Two of these rings hold the pivot ball of a basin drain's lever, one on each side; 40,000 a year. They have to seal the pivot against waste water and grip the ball enough to hold a small stopper open.

Measure from the ball's centre along the lever's rest line. The ball is acetal, 12.5 mm across, on a 5 mm rod that swings 10.5 degrees each way. The rings sit in a 16.1 mm bore. Its floor lies 5 mm to one side of the centre and has a 12 mm hole; a cap nut's flat floor comes to 5 mm on the other side, with a 7.5 mm hole. Tightening the nut should squeeze the ball.

A hard pull on the linkage puts 250 N on the ball, across the rod. Expect hot water, soap and drain cleaner.

To seal and grip at once, the ring has to give a little, so I mould it in TPU. It has to be a polyether grade: hot water and caustic drain cleaner break down the polyester kind, which would then crack and leak. A hard plastic would need near-perfect fit on the ball.

Each ring fills the space from 1 to 5 mm beside the centre, which leaves a 2 mm gap between the pair, so the nut's force goes into the ball and not from ring to ring. The socket has the ball's own radius, 6.25 mm, but its centre is shifted 0.25 mm so that the ball presses into it when the nut is home.

The hole is 9 mm. At the outer face the swinging rod reaches 5 tan 10.5° + 2.5 / cos 10.5° = 3.5 mm from the axis, so it clears by 1 mm.

Outside, the ring is 16 mm at its wide face and tapers by 0.15 mm toward the other. That is draft for the mould, which parts at the wide face.

CAD program (FreeCAD, mm):

```python
"""Ball seat."""

import FreeCAD as App
import Part
from FreeCAD import Vector

BALL_D = 12.5
SEAT_D = 16
SEAT_SPAN = (1, 5)
SEAT_HOLE = 9
SEAT_GRIP = 0.25

low, high = SEAT_SPAN
base = Vector(0, 0, low)
seat = Part.makeCone(SEAT_D / 2, (SEAT_D - 0.15) / 2, high - low, base)
seat = seat.cut(Part.makeCylinder(SEAT_HOLE / 2, high - low, base))
seat = seat.cut(Part.makeSphere(BALL_D / 2, Vector(0, 0, -SEAT_GRIP)))

result = seat
Part.show(result)
```
